A fan hangs from this support over a hole in a deck, with its intake facing down. From the fan's axis at the deck's top face (x forward, y sideways), the motor's mounting face is 59 mm up, with four M4 threads on a 58 mm circle at 45 degrees to the axes; the impeller is 175 mm across, lies from 12 to 55 mm below that face and blows out all round; the deck has M4 threads at (±25, ±122); and a lid closes the space 67 mm up. Motor and impeller weigh 0.73 kg and turn at up to 3,100 rpm, and the motor's lead leaves forward and must be held clear of the impeller; 400 are needed a year.

A bridge folded from one strip, 76 mm wide, spans the impeller with 17 mm to spare at each side. Its top is 61.7 mm above the deck, so low screw heads still clear the lid.

The fan turns at 52 Hz, and the top should not resonate there. As a beam pinned at both ends, 210 mm long and 2.66 mm thick, it has 130 N/mm under about 0.9 kg, or 60 Hz; the legs stiffen it further, while a yielding deck softens it. Sheet of 1.9 mm would give about 38 Hz, below running speed. The real figure needs a test.

The legs stand in the air stream, so each has a 44 x 30 mm window. The feet turn outward, where a driver reaches their screws from above.

A tongue 24 mm wide runs forward to 112 mm, past the impeller's edge at 87.5 mm. Two pairs of slots in it take cable ties for the lead. The steel is galvanised DX51D, laser cut and bent.

CAD program (build123d, mm):

```python
"""Fan bridge. The fan hangs under it, and its thick sheet is meant to keep it from ringing; the tongue carries the fan's lead over the impeller.
The origin is on the fan's axis at the motor's mounting face, 59 mm above the deck's top face."""

from math import cos, radians, sin
from build123d import *

SHEET = 1.21
HEAVY = 2.66
M4_HOLE = 4.5
FAN_H = 55
FAN_PCD = 58
FAN_GAP = 4
BRIDGE_W, BRIDGE_SPAN, BRIDGE_FOOT, BRIDGE_SCREWS, TONGUE_L, TIE_X = 76, 210, 28, (50, 244), 112, (58, 102)
BRIDGE_WINDOW = (44, 30)  # the impeller blows through the legs
SIDES = (-1, 1)


def grid(x_pitch, y_pitch):
    return [(i * x_pitch / 2, j * y_pitch / 2) for i in SIDES for j in SIDES]


FAN_SCREWS = [(FAN_PCD / 2 * cos(radians(a)), FAN_PCD / 2 * sin(radians(a))) for a in (45, 135, 225, 315)]


def folded(points, radii=None, t=SHEET):
    """The section of a bent sheet, which lies to the left of the line through the points; radii are inside ones."""
    face = [Vector(p) for p in points]
    lefts = [Vector(a.Y - b.Y, b.X - a.X).normalized() for a, b in zip(face, face[1:])]
    back = [p + (a + b) * t / (1 + a.dot(b)) for p, a, b in zip(face, lefts[:1] + lefts, lefts + lefts[-1:])]
    with BuildSketch() as section:
        Polygon(*face, *back[::-1], align=None)
        for p, q, a, b, radius in zip(face[1:], back[1:], lefts, lefts[1:], radii or [round(t, 1)] * 4):
            outer, inner = (p, q) if a.cross(b).Z > 0 else (q, p)
            fillet(section.vertices().sort_by_distance(inner)[0], radius)
            fillet(section.vertices().sort_by_distance(outer)[0], radius + t)
    return section.sketch


leg, toe, drop = BRIDGE_SPAN / 2, BRIDGE_SPAN / 2 + BRIDGE_FOOT, -FAN_H - FAN_GAP
with BuildPart() as bridge:
    line = [(-toe, drop), (-leg, drop), (-leg, 0), (leg, 0), (leg, drop), (toe, drop)]
    extrude(Plane.YZ * folded(line, t=HEAVY), BRIDGE_W / 2, both=True)
    with BuildSketch():
        RectangleRounded(TONGUE_L, 24, 4, align=(Align.MIN, Align.CENTER))
    extrude(amount=HEAVY)
    with BuildSketch(), Locations(*[(x, 0) for x in TIE_X]), GridLocations(0, 8, 1, 2):
        SlotOverall(6, 3)
    extrude(amount=HEAVY, mode=Mode.SUBTRACT)
    with BuildSketch(Plane.XZ), Locations((0, drop / 2)):
        RectangleRounded(*BRIDGE_WINDOW, 5)
    extrude(amount=toe, both=True, mode=Mode.SUBTRACT)
    with Locations(*FAN_SCREWS):
        Hole(M4_HOLE / 2)
    with Locations(*grid(*BRIDGE_SCREWS)):
        Hole(2.5)

result = bridge.part
```
